- Two of these hold four upright cup tubes together in a turret, one near the foot and one near the top.
- Datum: the turret's axis.
- The tubes are 90 mm outside, with their axes on a radius of 80 mm, 90 degrees apart. They are welded in and weigh about 2 kg each; the cups stand on a fixed plate below them.
- The lower disc rests on a spindle head of 68 mm diameter, with a 16 mm spigot. Four M4 screws come up from below on a radius of 29 mm, midway between the tubes.
- The upper disc turns on a fixed pin of 15.8 mm diameter.
- The turret turns at 6 rpm; its drive gives 5 N m at most.
- In view of customers, in a food space.
- 600 a year.

One shape serves both ends, so 600 identical blanks come off the laser. It is 2 mm 304, which welds to stainless tubes and is polished with them.

The disc is 220 mm across, less than the 250 mm over the tubes, so it stays inside the circle that they sweep. Between two tubes its rim does stand about 8 mm proud of a flat laid across them. The four tube holes are 90.2 mm and therefore break through the rim. About 240 degrees of each hole remain, enough to locate the tube and give it a weld. Between neighbouring tubes 23 mm of sheet is left.

The centre hole of 16.2 mm fits the spindle's spigot below and runs freely on the pin above. Four 5.4 mm holes take M4 clinch nuts in the lower disc, since loose nuts would be awkward to hold between the tubes. In the upper disc they stay empty.

CAD program (FreeCAD, mm):

```python
"""Turret disc."""

import math
import FreeCAD as App
import Part
from FreeCAD import Vector

SHEET = 2
CLINCH_HOLE = {3: 4.2, 4: 5.4, 5: 6.4, 6: 8.7}


def polar(radius, angles):
    return [Vector(radius * math.cos(math.radians(a)), radius * math.sin(math.radians(a)), 0) for a in angles]


CROSS, DIAGONAL = (0, 90, 180, 270), (45, 135, 225, 315)
TURRET_R = 80
CUP_TUBE_D = 90
DISC_SCREWS = polar(29, DIAGONAL)


def discs(points, d):
    return [Part.makeCylinder(d / 2, SHEET, point) for point in points]


def holes(plate, points, d):
    return plate.cut(discs(points, d))


def make_turret_disc():
    plate = Part.makeCylinder((2 * TURRET_R + 60) / 2, SHEET)
    plate = holes(plate, [Vector(0, 0, 0)], 16.2)
    plate = holes(plate, polar(TURRET_R, CROSS), CUP_TUBE_D + 0.2)
    plate = holes(plate, DISC_SCREWS, CLINCH_HOLE[4])
    return plate.removeSplitter()


result = make_turret_disc()
Part.show(result)
```
